- Touch surface for six capacitive keys, worked with waxy gloves. No wax may get behind it.
- Datum: the panel's centre, seen from the front, x right and y up.
- It lies in a 93.6 × 60.6 opening of a 3 mm black plastic fascia, bonded to a steel carrier behind; the faces should be flush.
- Key centres: x -34, -17, 0, 17 and 34 at y -15, and x -34 at y 16.
- Behind each key an 8 mm spring electrode presses on the panel with about 1 N. The carrier is open there: a slot 14 high behind the lower row and a 14 mm hole behind the upper key.
- A red display window, 70 × 23 × 3, sits at x 8, y 16, bonded to the same carrier.
- Finger force up to 1 N.
- Wiped with detergent and 70% ethanol.
- 300 units a year, one in each.

A capacitive key needs an unbroken insulator between finger and electrode, so nothing is pierced at the keys. I choose black PET, which stands ethanol, in 3 mm sheet to lie flush with the fascia. At 300 a year a laser cuts the outline and engraves the marks without a tool.

The panel is 93 × 60 mm, which leaves 0.3 mm all round in the fascia. The display opening is 70.3 × 23.3 mm, 0.15 mm larger than the window on each side.

Each key is marked by an engraved ring, 12 mm outside, 0.6 mm wide and 0.3 mm deep. Engraving can't wear off like print, and 2.7 mm of PET remains below it. The ring of the upper key stays 0.85 mm clear of the display opening.

Adhesive on the carrier must keep wax out, and at the upper key a fully round hole would leave it no steel to hold on. At 14 mm the hole reaches x -27, 0.15 mm past the panel's edge at x -27.15, so the joint beside the window would open into the hole over a height of about 3 mm. I therefore ask the carrier's designer to cut this hole with a straight right side at x -28.5; that puts 1.35 mm of steel under this edge for the adhesive, and stays 1.5 mm clear of the electrode, which ends at x -30. The key keeps its centre at x -34, so neither ring nor electrode moves.

Across the 14 mm gaps in the carrier, 3 mm PET bends less than 0.01 mm under 1 N, so the electrode stays in contact and the panel feels rigid.

CAD program (CadQuery, mm):

```python
"""Key panel."""

import cadquery as cq

FASCIA_T = 3
KEY_PANEL = (93, 60)
INLAY_GAP = 0.3
KEY_D, KEY_PITCH, KEY_ROW, DISPLAY_ROW, RING_W, ENGRAVED = 12, 17, -15, 16, 0.6, 0.3
KEYS = [(i * KEY_PITCH, KEY_ROW) for i in range(-2, 3)] + [(-2 * KEY_PITCH, DISPLAY_ROW)]
DISPLAY_X = 8
FILTER = (70, 23)

panel = (
    cq.Workplane("XY")
    .rect(*KEY_PANEL)
    .moveTo(DISPLAY_X, DISPLAY_ROW)
    .rect(FILTER[0] + INLAY_GAP, FILTER[1] + INLAY_GAP)
    .extrude(FASCIA_T)
)

# a ring shows the finger where each key lies, engraved instead of printed
rings = (
    cq.Workplane("XY", origin=(0, 0, FASCIA_T))
    .pushPoints(KEYS)
    .circle(KEY_D / 2)
    .circle(KEY_D / 2 - RING_W)
    .extrude(-ENGRAVED)
)

result = panel.cut(rings)
```
